This part carries a small two-axis camera gimbal on soft mounts under a quadcopter's nose shelf. Datum: the roll axis, which runs fore and aft, at the camera's centre; y aft, z up.

Four silicone dampers hold it from above, at (±19, 11), (0, -10) and (0, 32). Each has a 5 mm neck made for 2 mm sheet and a 6.2 mm shoulder. The shelf begins 4.5 mm above this part.

Below, four 5 mm posts with M2 screws lead to the gimbal's frame, at (±23.3, -2) and (±23.3, 30). This part's underside is at z = 18.

The camera rolls up to 50° each way. Its corners reach 22.3 mm from the axis, so they rise past this part; what rises lies between y = -7 and 15.

About 50 g hangs here in all, and 2.4 times its weight pulls in a hard climb. Every gram counts. 200 a year, dry weather.

The load is only about 1.2 N, so the sheet is set by the dampers: 2 mm, which their necks are made for. Phenolic laminate is about half as heavy as aluminium, and the outline and holes are routed in one set-up.

The main question is the camera. At 50° its corner rises to nearly z = 21, while this plate fills 18 to 20. Raising the plate would use up the dampers' 4.5 mm, so I cut a window, about 31 mm across at its widest, and the corner swings up into it. The corner enters at about x = 13 and moves inward from there, so it stays inside the edge.

What remains is a frame, 52 mm wide. Beside the window the side dampers' holes keep about 2.2 mm of material, and the front one keeps 2 mm before and behind it. The 2.2 mm post holes lie near the outer edges, clear of the camera.

CAD program (build123d, mm):

```python
"""Damper plate. The camera's centre is at y = -176 here, and z = 0 is the plate's underside, 18 above the roll axis."""

import math
from build123d import *

EYE = Vector(0, -176, 105.5)
GIMBAL_PLATE_T = 2
DAMPER_Y = -165
DAMPER_REACH = (19, 21)
DAMPER_NECK = 5
DAMPER_EAR = 4.5
DAMPERS = [*((side * DAMPER_REACH[0], DAMPER_Y) for side in (1, -1)), *((0, DAMPER_Y + side * DAMPER_REACH[1]) for side in (-1, 1))]
GIMBAL_HALF, POST_X = 26, 23.3
POSTS = [(side * POST_X, y) for y in (-178, -146) for side in (1, -1)]


def outline(points, r, z=0):
    """A face through (x, y) or (x, y, radius) with rounded corners."""
    if sum(a[0] * b[1] - a[1] * b[0] for a, b in zip(points, [*points[1:], points[0]])) < 0:
        points = points[::-1]
    corners, arcs = [Vector(p[0], p[1]) for p in points], []
    for k, corner in enumerate(corners):
        before, after = (corner - corners[k - 1]).normalized(), (corners[(k + 1) % len(corners)] - corner).normalized()
        back = (points[k][2] if len(points[k]) > 2 else r) * math.tan(math.radians(before.get_angle(after)) / 2)
        arcs.append((corner - before * back, corner + after * back, before))
    with BuildSketch(Plane.XY.offset(z)) as sketch:
        with BuildLine():
            for (begin, end, tangent), following in zip(arcs, arcs[1:] + arcs[:1]):
                TangentArc(begin, end, tangent=tangent)
                Line(end, following[0])
        make_face()
    return sketch.sketch.face()


def both_sides(half):
    return [*half, *((-p[0], *p[1:]) for p in reversed(half))]


front, rear = DAMPERS[2][1], DAMPERS[3][1]
with BuildPart() as plate:
    extrude(outline(both_sides([(DAMPER_EAR, front - DAMPER_EAR), (GIMBAL_HALF, -183), (GIMBAL_HALF, -142.5), (15, rear + DAMPER_EAR)]), 2.5), GIMBAL_PLATE_T)
    window = [(2, front + DAMPER_EAR), (5.5, EYE.Y - 8), (15.5, EYE.Y - 7.5), (13.5, -154)]  # the camera rolls up into it
    extrude(outline(both_sides(window), 2), GIMBAL_PLATE_T, mode=Mode.SUBTRACT)
    with Locations(*DAMPERS):
        Hole(DAMPER_NECK / 2)
    with Locations(*POSTS):
        Hole(1.1)

result = plate.part
```
